The moulded HDPE tank of our spraying drone needs a proper thread on its filler neck, because its own surface is too rough for one. Please design the ring that provides it.

Below, it sits on the neck's flat end, which is 54 mm across with a 46 mm hole through a 3 mm wall. The joint must be permanent and tight. Above, it takes the stock canister cap, whose thread is 54 mm across with a 4 mm pitch. The cap's skirt reaches 16 mm down from the ring's end when closed. Its flat gasket is 53 mm outside and 38 mm inside.

Users pour pesticide through it and tighten the cap by hand. 200 a year.

For a permanent joint to an HDPE tank the ring is HDPE too, so that it can be spin-welded. At 200 a year it is turned from bar, which gives a clean thread without a mould.

The bore is 38 mm, the same as the gasket's, so the gasket is supported right to its inner edge. The top face is left about 5.5 mm wide for the gasket.

The ring stands 20 mm high, so the closed cap stops 4 mm short of the weld. The lowest 3 mm have no thread and are cut to its root, which gives the weld's flash somewhere to go.

A 45.9 mm spigot, 3 mm long, centres the ring in the neck's hole while it spins. The seat outside the hole is only 1.5 mm wide, so the weld needs a leak and torque test.

The part in OpenSCAD (millimetres):

```openscad
// Filler ring. A male thread, spin-welded to the tank. Origin on its seat, with the spigot in the tank's wall.

$fn = 96;

tank_wall = 3;
neck_hole = 46;
// canister thread DIN 51
neck_d = 54;
neck_pitch = 4;
neck_ring_l = 20;
neck_bore = 38;
flash_trap = 3;      // under the thread; the closed cap's skirt ends 4 short of the weld
spigot_play = 0.1;   // the spigot's play in the neck's hole, on the diameter
thread_depth = 0.62; // the thread's depth in pitches

depth = thread_depth * neck_pitch;

module fitting() {
    bore_r = neck_bore / 2;
    thread_r = neck_d / 2;
    root_r = thread_r - depth;
    spigot_r = (neck_hole - spigot_play) / 2;

    rotate_extrude()
        polygon([
            [bore_r, -tank_wall],
            [spigot_r, -tank_wall],
            [spigot_r, 0],
            [root_r, 0],
            [root_r, flash_trap],
            [thread_r, flash_trap],
            [thread_r, neck_ring_l - depth],
            [root_r, neck_ring_l],
            [bore_r, neck_ring_l]
        ]);
}

fitting();
```
